Three of these pins centre the halves of a robot tool changer and take its torsion, 11.3 kN sideways on each, acting about 4.5 mm above the mating face. Each is fixed in a 15 mm blind hole, 22 mm deep, in a 7075 aluminium body. It enters a hardened bush 18 mm long, with a bore of 14.98 mm and a mouth flared to 16.6 mm. Behind the bush is a 16 mm clearance hole, ending 50 mm from the face. The robot may arrive 3 mm off centre. The changer's lock noses, 35.8 mm across, reach their full width in bores of 36.1 mm when the faces are 15.5 mm apart, and other parts with 0.5 mm of clearance engage at 14 mm, so the pin must centre the halves ahead of both. A million changes, greased, near water. 600 pins a year are needed.

Wear and side load call for a hard pin, and the water for a stainless one: 420, turned, hardened and ground.

The working diameter is 14.9 mm, for 0.08 mm of play. The pin stays straight up to 16 mm above the face, so it fits the bush before the 14 mm gap is reached. At 15.5 mm its taper leaves 0.07 mm a side, within the noses' 0.15 mm. Above the straight part it tapers to 9.5 mm, with a 1.5 mm chamfer at the tip. That tip is 6.5 mm across in a 16.6 mm mouth, so it accepts 5 mm of error. The 48 mm height leaves 2 mm at the end of the clearance hole.

The shank is 15.04 mm, pressed in by 0.04 mm, and stands on the floor of its hole. A locating shoulder would notch the pin close to where it bends most. About 5 mm inside the hole the moment peaks at some 86 N m, so the stress is 86,000/334 = 260 MPa, low for hardened 420.

The model, in FreeCAD:

```python
"""Guide pin."""

import FreeCAD as App
import Part
from FreeCAD import Vector

LEAD = 0.5  # lead-in at the foot of the shank
PIN_PRESS = 0.04
PIN_D, PIN_H, PIN_STRAIGHT, PIN_TIP_D = 14.9, 48, 16, 9.5  # 0.08 of play is left once the bush is pressed in: enough for the holes' places and 15 K between the halves
PIN_SHANK_D, PIN_SHANK_L = 15, 22  # no shoulder notches the pin: it stands on the floor of its hole


def turned(profile):
    """Revolves (radius, z) corners about z."""
    points = [Vector(r, 0, z) for r, z in profile]
    half = Part.Face(Part.makePolygon(points + points[:1]))
    return half.revolve(Vector(0, 0, 0), Vector(0, 0, 1), 360)


def solid_of(outside):
    """Runs from the top down."""
    return outside + [(0, outside[-1][1]), (0, outside[0][1])]


def pin_profile():
    shank, tip = (PIN_SHANK_D + PIN_PRESS) / 2, PIN_TIP_D / 2
    return [(tip - 1.5, PIN_H), (tip, PIN_H - 1.5), (PIN_D / 2, PIN_STRAIGHT), (PIN_D / 2, 0), (shank, -1), (shank, 1 - PIN_SHANK_L), (shank - LEAD, -PIN_SHANK_L)]


profile = solid_of(pin_profile())

result = turned(profile)
Part.show(result)
```
